At the back of a laser cutter's hood, one panel joins the two side housings and gives the hinged cover over the laser tube something to close on. Take the deck's top and the centre plane as datum. The housings' inner faces are 1896 apart and their tops' underside is 304 up; each has a bottom flange 2 thick, reaching in to 916 from the centre. The cover is 1798 wide, and its turned-in foot, 30 deep, comes to rest 76 up with about 23 N. An M8 switch must look up at the cover's magnet 860 to the right, 17 in front of the panel's rear face. Fingers reach this edge when the tube is changed. Quantity: 300 a year.

The cover needs a wide opening and a straight edge to land on, so I make the panel a shallow U from one blank of 2 mm DC01. A band 76 high runs along the deck, and strips 47 wide rise at both ends to close the housings.

The band's upper edge is folded inward into a ledge 30 deep. The cover's foot lies on it, and the fold stiffens an edge that would otherwise be a bare strip 1800 long. Reliefs of 2 mm separate the ledge from the end strips, so it can be bent. An 8.4 hole in the ledge takes the switch.

Below, the panel is 915 to each side and clears the housings' flanges by 1; above them it widens to 948 and meets the walls for welding. Long cut edges are broken 0.3 for the hands that reach in.

The part in CadQuery (millimetres):

```python
"""Hood rear, drawn where it stands in the machine: x runs to the right from the centre plane, seen from the front, y from the
cabinet's front to its rear, z up from the floor. The deck's top lies at z = 784, the panel's rear face at y = 1760."""

import cadquery as cq

SHEET = 2.0
HALF, DEPTH, TOP = 950, 1760, 1090
INSIDE = HALF - SHEET
SEAM = 784
HOOD_FLANGE = 34
COVER_HALF = 900
COVER_FOOT = 860
EDGE_BREAK = 0.3  # on the cut edges that a hand meets; fastener holes stay square, for what is clinched or clamped in them


def hood_section():
    """What fills the hood from side to side, open above the cover's foot: clear of its bottom flanges."""
    right = [
        (HALF - HOOD_FLANGE - 1, SEAM),
        (HALF - HOOD_FLANGE - 1, SEAM + SHEET),
        (INSIDE, SEAM + SHEET),
        (INSIDE, TOP - SHEET),
        (COVER_HALF + 1, TOP - SHEET),
        (COVER_HALF + 1, COVER_FOOT - 3 * SHEET),
    ]
    return right + [(-x, z) for x, z in right[::-1]]


COVER_SWITCH = (860, DEPTH - 17)


def hood_rear():
    # The panel, with the bends' radius at its outer corners
    panel = (
        cq.Workplane("XZ", origin=(0, DEPTH, 0))
        .polyline(hood_section())
        .close()
        .extrude(SHEET)
        .edges("|Y")
        .edges("<X or >X")
        .fillet(SHEET)
    )

    # The flange under the cover, folded forward from the panel
    flange = (
        cq.Workplane("YZ")
        .moveTo(DEPTH - 30, COVER_FOOT)
        .lineTo(DEPTH - 2 * SHEET, COVER_FOOT)
        .tangentArcPoint((DEPTH, COVER_FOOT - 2 * SHEET), relative=False)
        .lineTo(DEPTH, COVER_FOOT - 20)
        .lineTo(DEPTH - SHEET, COVER_FOOT - 20)
        .lineTo(DEPTH - SHEET, COVER_FOOT - 2 * SHEET)
        .tangentArcPoint((DEPTH - 2 * SHEET, COVER_FOOT - SHEET), relative=False)
        .lineTo(DEPTH - 30, COVER_FOOT - SHEET)
        .close()
        .extrude(COVER_HALF - 1, both=True)
    )

    # The cut edges are broken on both faces; the lines where the bend begins and ends are no cut edges
    bend_lines = cq.selectors.BoxSelector(
        (-1, DEPTH - 2.5 * SHEET, COVER_FOOT - 2.5 * SHEET),
        (1, DEPTH + 1, COVER_FOOT + 1),
    )
    part = (
        panel.union(flange)
        .edges(cq.selectors.StringSyntaxSelector("%LINE") - bend_lines)
        .filter(lambda edge: edge.Length() > 2 * SHEET)
        .chamfer(EDGE_BREAK)
    )

    switch_hole = (
        cq.Workplane("XY", origin=(0, 0, COVER_FOOT + 1))
        .pushPoints([COVER_SWITCH])
        .circle(8.4 / 2)
        .extrude(-2 * SHEET)
    )
    return part.cut(switch_hole)


result = hood_rear()
```
